A 26 kg battery pack, 198 mm wide and 312 mm high, rolls 280 mm out of an electrical cabinet. Design the floor and one side wall of the sleeve that shuts it off from the electronics; a separate piece closes the other side and the top. The sleeve joins two upright sheets 271 mm apart. On each side of the pack runs a drawer slide that needs 12.7 to 13.5 mm of space. It is 250 mm long and starts at the sheet that the pack rolls out through. Its centreline is 84 mm above the pack's underside, and two M4 screws 200 mm apart, centred on its length, hold it. Allow 3 mm under and over the pack. Wash water may enter with the pack. Volume: 50 a year.

Floor and wall in one bent sheet leave no seam where the two meet, a corner that wash water reaches. I use 2 mm 5052 aluminium, laser-cut with one bend, 271 mm long to meet both upright sheets. It is welded to them and to the closing piece, then painted. Water reaches the floor's three other edges too, so those joints are closed along their whole length, by the weld or by seam sealer before the paint.

The wall stands 13.1 mm from the pack, in the middle of the slide's allowed space. The floor is 228.2 mm wide, which covers the pack, both slide spaces and both walls. The wall is 320 mm high outside, for the pack and its play.

Two 5.4 mm holes take pressed-in M4 nuts, since a thread in 2 mm aluminium would strip. Rolled right out, half the pack's weight acts about 300 mm from the slide's middle: 128 × 300 / 200 + 64 = 256 N across one screw, a light load for M4.

CAD program (CadQuery, mm):

```python
"""Bay, drawn where it sits in the cabinet: z = 0 is the cabinet's underside, the pack's underside lies at z = 66, and the pack rolls out toward -y."""

import cadquery as cq

CLINCH_HOLE = {4: 5.4, 5: 6.4, 6: 8.7}
CABINET_Y = 325
CABINET_T = 2
PACK_X = (36, 234)
PACK_Z = (66, 378)
PACK_Y = (-380, -53)
PACK_PLAY = 3
RUNNER_L = 250
RUNNER_T = 12.7
RUNNER_Z = 150
RUNNER_SPACE = RUNNER_T + 0.4  # the slides float in a side space of 12.7 to 13.5
RUNNER_Y, RUNNER_SCREWS = CABINET_T - CABINET_Y + RUNNER_L / 2, [(-100, 0), (100, 0)]

PARTITION_Y = PACK_Y[1] + 1
BAY_X = (PACK_X[0] - RUNNER_SPACE - CABINET_T, PACK_X[1] + RUNNER_SPACE + CABINET_T)
BAY_Z = (PACK_Z[0] - PACK_PLAY - CABINET_T, PACK_Z[1] + PACK_PLAY + CABINET_T)


def bay_half(way):
    """One wall with the floor (1) or the roof (-1). Welded together they are a sleeve that shuts the pack off from the electrics."""
    (x0, x1), (z0, z1) = BAY_X[::way], BAY_Z[::way]
    t = way * CABINET_T
    length = CABINET_Y - CABINET_T + PARTITION_Y
    mid_y = PARTITION_Y - length / 2
    screws = (
        cq.Workplane("YZ")
        .pushPoints([(RUNNER_Y + y, RUNNER_Z) for y, _ in RUNNER_SCREWS])
        .circle(CLINCH_HOLE[4] / 2)
        .extrude(BAY_X[1])
    )
    return (
        cq.Workplane("XZ", origin=(0, PARTITION_Y, 0))
        .polyline([(x0, z1 - t), (x0, z0), (x1, z0), (x1, z0 + t), (x0 + t, z0 + t), (x0 + t, z1 - t)])
        .close()
        .extrude(length)
        .edges("|Y")
        .edges(cq.selectors.NearestToPointSelector((x0, mid_y, z0)))
        .fillet(2 * CABINET_T)
        .edges("|Y")
        .edges(cq.selectors.NearestToPointSelector((x0 + t, mid_y, z0 + t)))
        .fillet(CABINET_T)
        .cut(screws)
    )


result = bay_half(1)
```
